- Structural floor of a serving tray: 100 N of dishes, placed anywhere. 200 a year.
- Datum: tray centre, x across, y along, mm.
- Carried by two steel shelves, 80 wide, from y = ±128 to ±198, with M3 threads at (±28, ±140) and (±28, ±175). Their screws come from above, and a mat must lie flat over them.
- Posts stand at y = ±198; the tray is put in sideways between them.
- Plastic corner caps complete the outline to 460 × 394, corner radius 80, centred on (±150, ±117). Each has a ledge under this part and a rim, 12.5 high, that starts at radius 74. Each takes two M3 screws from below, at radius 62, 15° and 75° round its quarter.
- Between the caps this part needs its own edge, at least 9 high inside, to hold the mat.
- Hands touch the edges; food and drink get spilled.

Caps cover the corners, so the pan needs no drawn or welded ones. It is 2.5 mm aluminium, laser-cut, with four straight rims bent up to 12 mm. Each rim ends 0.5 mm short of its caps.

The hard case is a load near one side. With 100 N at x = 200, the lever from the shelf's edge is 160 mm. Even the flat sheet alone, 378 mm long, would see 16,000/394 = 41 MPa on average, and the rims stiffen it. The four screws on the far side, 68 mm from that edge, share 235 N, or 59 N each; with the load in a corner, two of them take nearly all of it, about 118 N each.

Those eight screws are countersunk, so the mat lies flat. The caps' holes are tapped in the sheet: 2.5 mm gives five M3 threads, enough for parts that carry little.

At 388 mm between its outer faces, the pan passes the posts with 4 mm on each side, and its caps with 1 mm. The rims' edges are broken before powder coating.

CAD program (CadQuery, mm):

```python
"""Tray pan."""

import math
import cadquery as cq

TRAY_W, TRAY_L, TRAY_R = 460, 394, 80  # over the corner caps; a tray slides out sideways between the posts
PAN_T, RIM_H = 2.5, 12
CAP_PROUD = 3
CAP_X, CAP_Y = TRAY_W / 2 - TRAY_R, TRAY_L / 2 - TRAY_R  # centre of a corner
CAP_SCREW_M, CAP_SCREW_R, CAP_SCREW_ANGLES = 3, 62, (15, 75)
PAN_R = TRAY_R - CAP_PROUD - 2 * PAN_T
TRAY_SCREW_X, TRAY_SCREW_IN = 28, (23, 58)
POST_IN = 198
CLEAR = {3: 3.4, 4: 4.5, 5: 5.5, 6: 6.6}
SUNK = {3: 6.72, 5: 11.2, 6: 13.44}  # ISO 10642 heads
SIDES = (1, -1)


def grid(w, l, at=(0, 0)):
    return [(at[0] + i * w / 2, at[1] + j * l / 2) for j in SIDES for i in SIDES]


def polar(r, angle):
    return r * math.cos(math.radians(angle)), r * math.sin(math.radians(angle))


TRAY_BOLTS = [p for d in TRAY_SCREW_IN for p in grid(2 * TRAY_SCREW_X, 2 * (POST_IN - d))]
CAP_BOLTS = [(i * (CAP_X + x), j * (CAP_Y + y)) for i, j in grid(2, 2) for x, y in (polar(CAP_SCREW_R, a) for a in CAP_SCREW_ANGLES)]


def bent_section(plane, u, h, t):
    """Channel of sheet of thickness t, out to u on both sides and h high, bent with an inside radius of t."""
    return (
        cq.Workplane(plane)
        .lineTo(u - 2 * t, 0)
        .tangentArcPoint((u, 2 * t), relative=False)
        .lineTo(u, h)
        .lineTo(u - t, h)
        .lineTo(u - t, 2 * t)
        .tangentArcPoint((u - 2 * t, t), relative=False)
        .lineTo(0, t)
        .mirrorY()
    )


RIM_GAP = 0.5  # between a rim and the cap beside it
PAN_ACROSS, PAN_ALONG = (size / 2 - CAP_PROUD for size in (TRAY_W, TRAY_L))

pan = (
    cq.Workplane("XY")
    .rect(2 * (CAP_X + PAN_R), 2 * (CAP_Y + PAN_R))
    .extrude(PAN_T)
    .edges("|Z")
    .fillet(PAN_R)
    .union(bent_section("XZ", PAN_ACROSS, RIM_H, PAN_T).extrude(CAP_Y - RIM_GAP, both=True))
    .union(bent_section("YZ", PAN_ALONG, RIM_H, PAN_T).extrude(CAP_X - RIM_GAP, both=True))
)
pan = (
    pan.copyWorkplane(cq.Workplane("XY", origin=(0, 0, PAN_T)))
    .pushPoints(TRAY_BOLTS)
    .cskHole(CLEAR[3], SUNK[3], 90)
    .pushPoints(CAP_BOLTS)
    .hole(CAP_SCREW_M)
)

result = pan
```
